Of the two covers on a drive shaft, the one at the steered wheel bends furthest: 40 degrees, once each turn, at up to 1,700 rpm. It keeps 100 g of grease in and road dirt out. Positions are from the joint's centre, minus toward the shaft.

- Bell: 81 mm across, rim at -14.2 mm, clamped at +6.5 mm.
- Shaft: 27 mm across, clamped at -92 mm; it thickens at -106 mm.
- Seat grooves: 0.8 mm deep, round floor of 3 mm radius. Clamps 10 mm wide.
- It goes on over the shaft's 24.13 mm splined end.
- Room: 115 mm across with the joint straight.
- Stones, salt, -40 to 100 °C, briefly 120 °C.
- 200,000 a year.

At 40 degrees one side closes up while the other opens, so this boot needs plenty of folded length: five crests, from 60 mm at the shaft to 101 mm at the bell, within the 115 mm allowed. The wall is 2 mm throughout.

The bell's rim is the danger, since a root that swung across it would be cut. The root beside it is therefore 81 mm inside, as wide as the bell, while the others step down to 68, 54 and 42 mm.

I choose chloroprene rubber, which takes grease, ozone and cold. The boot is moulded between two halves on a solid core and stripped off, which stretches the roots by up to 37%. The collars have beads for the seat grooves and low lips beside the clamps. Wear where folds touch at full lock, and damage by stones, remain to be tested.

CAD program (CadQuery, mm):

```python
"""Outer boot."""

import math
import cadquery as cq

SHANK_D = 27
OUTER_END = dict(cup=34, seat=52, neck=102, spline=133, reach=144)
SEAT_GROOVE_R, SEAT_GROOVE_DEPTH = 3, 0.8  # takes a boot's bead
BELL_D = 81
BELL_SEAT = 6.5
BOOT_WALL = 2
RIM_ROOT_D = 85  # the root beside the bell's mouth swings clear of its rim
OUTER_FOLDS = [(-85, 31, -2), (-74, 60, 4), (-68, 46, -1.5), (-61, 78, 4.5), (-53.5, 58, -1.5), (-45, 94, 6),
               (-37, 72, -1.5), (-28, 100, 6.5), (-19.5, RIM_ROOT_D, -1.5), (-10, 101, 7), (0.5, 85, -2)]
OUTER_LIP = 1.6
LIP_H = 0.8
OUTER_BAND = 10


def bellows(folds, wall):
    """A boot's folds: arcs of even wall, joined by their common tangents."""
    centres = [(d / 2 - radius, z) for z, d, radius in folds]
    normals = [0]  # angles from the radial direction
    for (ra, za), (rb, zb), fa, fb in zip(centres, centres[1:], folds, folds[1:]):
        length = math.hypot(rb - ra, zb - za)
        normals.append(math.atan2(zb - za, rb - ra) - math.acos((fa[2] - fb[2]) / length))
    normals.append(0)

    def arcs(depth):
        return [[(r + (fold[2] - depth) * math.cos(a), z + (fold[2] - depth) * math.sin(a))
                 for a in (n0, (n0 + n1) / 2, n1)]
                for (r, z), fold, n0, n1 in zip(centres, folds, normals, normals[1:])]

    outline = arcs(0) + [arc[::-1] for arc in reversed(arcs(wall))]
    section = cq.Workplane("XZ").moveTo(*outline[-1][2])
    for start, middle, end in outline:
        section = section.lineTo(*start).threePointArc(middle, end)
    return section.wire().revolve(360, (0, 0, 0), (0, 1, 0))


def collar(start, outside, bore, z, way):
    """A boot's end: a band seat with a lip outside and a round bead in the bore."""
    edge = z + way * (band / 2 + 0.2)
    end = edge + way * lip
    bead = math.sqrt(SEAT_GROOVE_R**2 - (SEAT_GROOVE_R - SEAT_GROOVE_DEPTH)**2)
    return (
        cq.Workplane("XZ")
        .moveTo(bore / 2, start)
        .lineTo(outside / 2, start)
        .lineTo(outside / 2, edge)
        .lineTo(outside / 2 + LIP_H - 0.4, edge)
        .tangentArcPoint((0.4, way * 0.4))
        .lineTo(outside / 2 + LIP_H, end - way * 0.8)
        .tangentArcPoint((-0.8, way * 0.8))
        .lineTo(bore / 2, end)
        .lineTo(bore / 2, z + way * bead)
        .threePointArc((bore / 2 - SEAT_GROOVE_DEPTH, z), (bore / 2, z - way * bead))
        .close()
        .revolve(360, (0, 0, 0), (0, 1, 0))
    )


folds = OUTER_FOLDS
band = OUTER_BAND
lip = OUTER_LIP
small_seat = (SHANK_D, OUTER_END["seat"] - OUTER_END["reach"])
large_seat = (BELL_D, BELL_SEAT)

body = bellows(folds, BOOT_WALL)
for (start, outside, _), (bore, z), way in ((folds[0], small_seat, -1), (folds[-1], large_seat, 1)):
    body = body.union(collar(start, outside, bore, z, way))

result = body
```
